The last gear of a 4 g servo turns the user's horn and the position sensor together. Heights in mm from its lower face, which rests on a thrust washer; angles from +x.

- Driven at 180° by a 9-tooth pinion: module 0.3, 25° pressure angle, shift +0.2, centres 4.5, teeth from below 0 up to 4.1. Ratio 21:9.
- Sensor shaft: 1.0 diameter with a 0.2 deep flat, which faces 0° at neutral, reaching 4.35. No play allowed between shaft and gear.
- Housing: bore 7 across, ceiling at 4.75, bearing hole 3.98 from there to 5.75.
- Fixed stop block at 0°: 38.6° wide, from radius 2.2 outward, hanging down to 2.55. Travel to the stop is 75° each way.
- Horn, above 5.75: 28-tooth spline, 3.9 across, 2 deep; its screw needs a 1.2 hole.
- Stall torque 83 mN m. Whole servo under 4.5 g.
- Yearly need: 200,000.

Weight rules out brass and steel: the gear is about 150 mm³, or 0.2 g in acetal against 1.25 g in brass. Aluminium, at 0.4 g, would pass, but the teeth, notch and spline of 200,000 gears a year would have to be cut one by one. Moulding forms teeth, journal and spline in one piece, so their alignment comes from the tool.

The tooth load is 83 / 3.15 = 26 N. I use the pinion's full height and make the wheel 4.1 mm wide, which puts the roots near 57 MPa, just under acetal's yield of about 65.

The stop needs a notch of 150° + 38.6°, which is eleven tooth pitches. Those teeth face away from the pinion, so cutting their upper 1.8 mm costs no strength in the mesh.

A 3.95 mm journal runs in the housing, and a shoulder stops 0.1 mm under the ceiling to limit end float. The bore is 0.03 mm tight on the round and the flat, with a cone to lead the shaft in. Half a millimetre of acetal separates it from the horn's screw hole. At the spline, 83 mN m makes only 9 MPa of shear.

The model, in CadQuery:

```python
"""Output gear."""

import math
import cadquery as cq

WALL = 0.6
LEAD_IN = 0.1
BORE_LEAD = 0.2
END_PLAY = 0.15
TURRET_D = 8.1
TURRET_TOP = 22.6
COLLAR_H = 0.4
CEILING = TURRET_TOP - WALL
STOP_H = 2.2
MODULE, WHEEL, ANGLE, SHIFT, PINION_ADDENDUM, WHEEL_ADDENDUM, BACKLASH = 0.3, 21, 25, 0.2, 1, 1, 0.015  # gear 4 to the output
TIP_CLEARANCE = 0.03
ROOT_ROUND = 0.4
GEAR_FLOAT, WHEEL_GAP = 0.1, 0.3  # a stack's end play is 0.01 at least and, in a damp case, 0.25 at most: less than the gap between wheels
GEAR_2_WHEEL = 0.8
GEAR_3_WHEEL, GEAR_3_PINION = 1.3, 2.5
WASHER_T = 0.1
GEAR_2_Z = 12.25
GEAR_3_Z = GEAR_2_Z + GEAR_2_WHEEL + WHEEL_GAP
WASHER_Z = GEAR_3_Z + GEAR_3_WHEEL + GEAR_3_PINION
OUTPUT_Z = WASHER_Z + WASHER_T
SPLINE_D, SPLINE_ROOT, SPLINE_TEETH, SPLINE_TOP, SPLINE_CHAMFER = 3.9, 3.6, 28, 25.2, 0.2  # micro servo spline 3.9 mm, 28T
SPLINE_LAND, SPLINE_FLOOR = 0.24, 0.16  # shares of a pitch at tip and root
HORN_HOLE = 1.2
HORN_HOLE_DEPTH = 3.1
OUTPUT_W = 4.1
JOURNAL_D = 3.95
SHOULDER_D = 5.4
NOTCH_SPAN = 11 * 360 / WHEEL  # eleven teeth that never mesh are cut down for the stop
POT_SHAFT = 1
POT_SHAFT_TOP = 21.6
POT_FLAT = 0.2
POT_FIT, POT_LEAD = 0.03, 0.8  # the output gear is tight on the round and on the flat, behind a lead-in this deep


def level(z):
    return cq.Workplane("XY", origin=(0, 0, z))


def polar(r, degrees):
    return r * math.cos(math.radians(degrees)), r * math.sin(math.radians(degrees))


def sector(plane, inner, outer, middle, span):
    a, b = middle - span / 2, middle + span / 2
    return (
        plane.moveTo(*polar(outer, a))
        .threePointArc(polar(outer, middle), polar(outer, b))
        .lineTo(*polar(inner, b))
        .threePointArc(polar(inner, middle), polar(inner, a))
        .close()
    )


def gear_outline(module, count, angle, shift, addendum, depth, backlash):
    """Involute teeth with round roots; one tooth points along +x."""
    alpha, step = math.radians(angle), 360 / count
    tip = module * (count / 2 + shift + addendum)
    base, root = module * count / 2 * math.cos(alpha), tip - depth
    foot = root + module * ROOT_ROUND

    def half_angle(r):
        roll = math.acos(min(base / r, 1))
        at_pitch = (math.pi / 2 + 2 * shift * math.tan(alpha) - backlash / module / 2) / count
        return math.degrees(at_pitch + math.tan(alpha) - alpha - math.tan(roll) + roll)

    radii = [foot + (tip - foot) * (k / 6) ** 1.5 for k in range(7)]
    outline = cq.Workplane("XY").moveTo(*polar(foot, -half_angle(foot)))
    for k in range(count):
        rising = [polar(r, k * step - half_angle(r)) for r in radii]
        falling = [polar(r, k * step + half_angle(r)) for r in reversed(radii)]
        outline = (
            outline.spline(rising[1:], includeCurrent=True)
            .threePointArc(polar(tip, k * step), falling[0])
            .spline(falling[1:], includeCurrent=True)
            .threePointArc(polar(root, (k + 0.5) * step), polar(foot, (k + 1) * step - half_angle(foot)))
        )
    return outline.close()


def chamfered_hole(d, depth, lead_in=LEAD_IN):
    """A hole from z = 0 upward with a chamfered mouth, to be subtracted."""
    profile = [(0, 0), (d / 2 + lead_in, 0), (d / 2, lead_in), (d / 2, depth), (0, depth)]
    return cq.Workplane("XZ").polyline(profile).close().revolve(360, (0, 0, 0), (0, 1, 0))


shoulder, collar, top = CEILING - GEAR_FLOAT - OUTPUT_Z, TURRET_TOP + COLLAR_H - OUTPUT_Z, SPLINE_TOP - OUTPUT_Z
step = 360 / SPLINE_TEETH
tooth = [(SPLINE_D, -SPLINE_LAND / 2), (SPLINE_D, SPLINE_LAND / 2), (SPLINE_ROOT, (1 - SPLINE_FLOOR) / 2), (SPLINE_ROOT, (1 + SPLINE_FLOOR) / 2)]
spline = (
    level(collar)
    .polyline([polar(d / 2, (k + share) * step) for k in range(SPLINE_TEETH) for d, share in tooth])
    .close()
    .extrude(top - collar)
)
horn_lead = (  # lead-in for the horn
    cq.Workplane("XZ")
    .polyline([
        (SPLINE_D / 2 - SPLINE_CHAMFER, top),
        (SPLINE_D / 2 + SPLINE_CHAMFER, top - 2 * SPLINE_CHAMFER),
        (SPLINE_D / 2 + SPLINE_CHAMFER, top),
    ])
    .close()
    .revolve(360, (0, 0, 0), (0, 1, 0))
)
spline = spline.cut(horn_lead)

tooth_depth = MODULE * (PINION_ADDENDUM + WHEEL_ADDENDUM) + TIP_CLEARANCE
# the ends of this notch meet the stop
notch = sector(level(shoulder), JOURNAL_D / 2, TURRET_D / 2, 0, NOTCH_SPAN).extrude(-STOP_H - END_PLAY)
gear = (
    gear_outline(MODULE, WHEEL, ANGLE, -SHIFT, WHEEL_ADDENDUM, tooth_depth, BACKLASH)
    .extrude(OUTPUT_W)
    .union(level(0).circle(SHOULDER_D / 2).extrude(shoulder))
    .cut(notch)
    .union(level(0).circle(JOURNAL_D / 2).extrude(collar))
    .union(spline)
)

# Flatted bore, pressed on until the potentiometer's shaft meets its floor; a cone leads in both the round and the flat
bore, flat = (POT_SHAFT - POT_FIT) / 2, (POT_SHAFT - POT_FIT) / 2 - POT_FLAT
half_flat = math.sqrt(bore**2 - flat**2)
shaft = (
    level(0)
    .moveTo(flat, half_flat)
    .threePointArc((-bore, 0), (flat, -half_flat))
    .close()
    .extrude(POT_SHAFT_TOP - OUTPUT_Z)
)
cone = (
    cq.Workplane("XZ")
    .polyline([(0, 0), (bore + BORE_LEAD, 0), (flat - POT_FIT, POT_LEAD), (0, POT_LEAD)])
    .close()
    .revolve(360, (0, 0, 0), (0, 1, 0))
)
gear = gear.cut(shaft).cut(cone)

# Pilot of the horn screw
pilot = chamfered_hole(HORN_HOLE, HORN_HOLE_DEPTH).rotate((0, 0, 0), (1, 0, 0), 180).translate((0, 0, top))
result = gear.cut(pilot)
```
